On a moving carriage, one large cable conduit splits up. This piece takes it in behind an 8 mm plate with a 16.2 hole; a mating half in front screws on with an M16 x 1 thread, 7.5 deep.

Datum: the plate's rear face, z positive to the rear.
- In, along the axis from the rear: corrugated conduit, 13 over the ribs, 11 at the root, pitch 2.4.
- Out sideways, at z 13: corrugated conduit, 7 over the ribs.
- Out through the plate: one 3 mm motor lead, forward into the mating half.
- Four 0.9 mm wires, into a groove 2.8 deep in the plate's rear face, 45° round from the side outlet, clockwise seen from the rear.

Both conduits flex with every move and must not creep out. There is room for 28 across and 40 to the rear. We build 400 a year.

At 400 a year a mould does not pay. The part is round apart from two side holes, so it is turned from black acetal. The wall round the snap lip is 5.9 thick and hardly gives; the conduit's thin ribs do, by 0.4 a side.

The body is 24 across and 30 long. Its rear socket is 13.2 wide and 10.5 deep. A lip of 12.2 at the mouth drops behind the fourth rib, since 4 x 2.4 = 9.6, and holds the conduit without a clamp.

The side outlet is drilled 6.7 at z 13, so that it grips the 7 mm ribs. A 10 mm bore joins everything and runs on through the neck.

The M16 neck is 14 long: 8 through the plate and 6 into the mating half. A 2.6 hole at 1.4 below the shoulder, half the groove's depth, lets the four wires out. It is drilled 45° round from the side outlet, clockwise seen from the rear. The neck turns freely in the plate, so this half is held with the hole at the groove while the mating half is screwed tight. Only the mating half's own side outlet is marked with the two screwed tight on their own plate, and then drilled; all three stay together, since at a pitch of 1 a plate 0.1 thicker or thinner would turn that outlet by 36°.

The model, in FreeCAD:

```python
"""Rear junction. Bears on the plate's rear face at z = 0; its threaded neck points to -Z and its outlet to +X."""

import math
import FreeCAD as App
import Part
from FreeCAD import Vector

PLATE = 8
LEAD_IN = 0.4
TRUNK_D = 13
CONDUIT_D = 7
ARM_LEAN = 25  # the four wires' groove runs down the plate from its hole and forks
X_WIRE_GROOVE = 2.8
LEAD_HOLE = 2.6
JUNCTION_D = 24
JUNCTION_REAR = 30
JUNCTION_THREAD = 16
JUNCTION_SCREWED = 6
JUNCTION_BORE = 10
JUNCTION_SOCKET = 10.5
Z_OUTLET = 13
OUTLET_D, INLET_D = CONDUIT_D - 0.3, TRUNK_D + 0.2  # the outlet grips the small conduit's ribs
INLET_LIP_D, INLET_LIP = TRUNK_D - 0.8, 0.8  # snaps in between two ribs of the big conduit
Z_OUTLET_LEAN = 20


def turned(corners):
    """A half section (radius, z), ready to be revolved about Z."""
    points = [Vector(x, 0, z) for x, z in corners]
    return Part.Face(Part.makePolygon(points + points[:1]))


LEAD_HOLE_DEPTH = X_WIRE_GROOVE / 2
LEAD_HOLE_ANGLE = math.radians(-Z_OUTLET_LEAN - ARM_LEAN)

r, neck = JUNCTION_D / 2, -PLATE - JUNCTION_SCREWED
half = turned([(JUNCTION_BORE / 2, neck), (JUNCTION_THREAD / 2 - 0.6, neck), (JUNCTION_THREAD / 2, neck + 0.6), (JUNCTION_THREAD / 2, 0), (r, 0),
               (r, JUNCTION_REAR - 0.8), (r - 0.8, JUNCTION_REAR), (INLET_LIP_D / 2 + LEAD_IN, JUNCTION_REAR),
               (INLET_LIP_D / 2, JUNCTION_REAR - LEAD_IN), (INLET_LIP_D / 2, JUNCTION_REAR - INLET_LIP), (INLET_D / 2, JUNCTION_REAR - INLET_LIP),
               (INLET_D / 2, JUNCTION_REAR - JUNCTION_SOCKET), (JUNCTION_BORE / 2, JUNCTION_REAR - JUNCTION_SOCKET)])
half = half.revolve(Vector(0, 0, 0), Vector(0, 0, 1), 360)

# both holes run from the axis out through the wall
outlet = Part.makeCylinder(OUTLET_D / 2, r + 1, Vector(0, 0, Z_OUTLET), Vector(1, 0, 0))
lead_hole = Part.makeCylinder(LEAD_HOLE / 2, JUNCTION_THREAD / 2 + 1, Vector(0, 0, -LEAD_HOLE_DEPTH),
                              Vector(math.cos(LEAD_HOLE_ANGLE), math.sin(LEAD_HOLE_ANGLE), 0))

result = half.cut(outlet).cut(lead_hole)
Part.show(result)
```
